- Purpose: hangs a wheelchair's leg rest in the open top of a caster socket.
- Datum: centre of the socket's top rim. Bore 26 mm, outside 36 mm, aluminium. The bore is free for 70 mm down.
- Above: the leg rest's steel tube, 19 mm in diameter, lies level from 15 mm behind the datum to 10 mm ahead of it, where it bends down on a centre-line radius of 42 mm. Its underside is 14.5 mm above the rim and its axis 8.5 mm outboard of the datum. The plug must be joined to it for good.
- Load: 1,000 N down on the footrest, 203 mm ahead and 100 mm inboard. A screw in the socket's side, 80 mm below the rim, takes the other half of the couple.
- Outdoor use, wet floors.
- Two pieces a year.

The tube above is steel and the joint permanent, so the plug is S355, turned from bar and welded on.

A spigot of 25.8 mm slips into the 26 mm bore and reaches 30 mm down. Its middle is 65 mm above the side screw, so the couple presses it sideways with about √(203² + 100²) / 0.065 = 3.5 kN. Spread over 25.8 x 30 mm that is 4.5 MPa on the aluminium. At the rim the spigot bends with 3.5 kN x 15 mm = 52 N m. Its section, 25.8 mm outside and 18 mm inside, has 1,287 mm³, which gives 41 MPa.

A 36 mm head rests on the whole rim and fills the 14.5 mm up to the tube. I bore the plug from below to 18 mm to save weight and leave a 5 mm roof, which the tube is welded to. A 1 mm chamfer leads the spigot in.

Under the tube a flat top with a 1 mm chamfer would reach 15 mm ahead, 5 mm past the start of the bend. There the tube's underside has dropped by 32.5 - √(32.5² - 5²) = 0.4 mm, so the head's front edge would collide with it by that much. The top is therefore flat only to a radius of 12.8 mm, which under the tube is √(12.8² - 8.5²) = 9.6 mm ahead, and slopes down from there by 0.8 mm to the head's edge. At that edge, 16 mm ahead, the tube has dropped by 0.6 mm and clears it. The slope is turned all round, so the plug can be welded on at any angle. Under the tube's rear end it leaves a gap of 0.7 mm, which the weld fills.

Bare S355 would rust outdoors and seize in the aluminium, so the plug is painted with the leg rest after welding. A coat of 0.05 mm on the spigot leaves 0.1 mm of play in the bore.

The model, in FreeCAD:

```python
"""Leg plug."""

import FreeCAD as App
import Part
from FreeCAD import Vector

SOCKET_D = 36
SOCKET_BORE = 26
SOCKET_Z = (210, 352)
LEG = 19
LEG_KNEE = (-499, 376)
PLUG_TOP, PLUG_R = LEG_KNEE[1] - LEG / 2 - SOCKET_Z[1], SOCKET_BORE / 2 - 0.1
PLUG_FLAT, PLUG_FALL = 12.8, 0.8  # radius of the flat under the tube, and the slope's fall from there to the edge, which clears the tube's bend
PLUG_PROFILE = [(9, -30), (PLUG_R, -30, 1), (PLUG_R, 0), (SOCKET_D / 2, 0, 0.5), (SOCKET_D / 2, PLUG_TOP - PLUG_FALL, 0.5), (PLUG_FLAT, PLUG_TOP), (0, PLUG_TOP), (0, PLUG_TOP - 5), (9, PLUG_TOP - 5)]


def outline(points):
    """A face in the XZ plane through (x, z) or (x, z, r) corners, chamfered by r."""
    corners = [Vector(p[0], 0, p[1]) for p in points]
    ends = []
    for k, p in enumerate(points):
        here = corners[k]
        if len(p) < 3:
            ends.append(here)
            continue
        for i in (k - 1, k + 1):
            ends.append(here + (corners[i % len(points)] - here).normalize() * p[2])
    return Part.Face(Part.makePolygon(ends + ends[:1]))


def turned(profile):
    body = outline(profile).revolve(Vector(0, 0, 0), Vector(0, 0, 1), 360)
    return Part.makeSolid(body.Shells[0])


plug = turned(PLUG_PROFILE)

result = plug
Part.show(result)
```
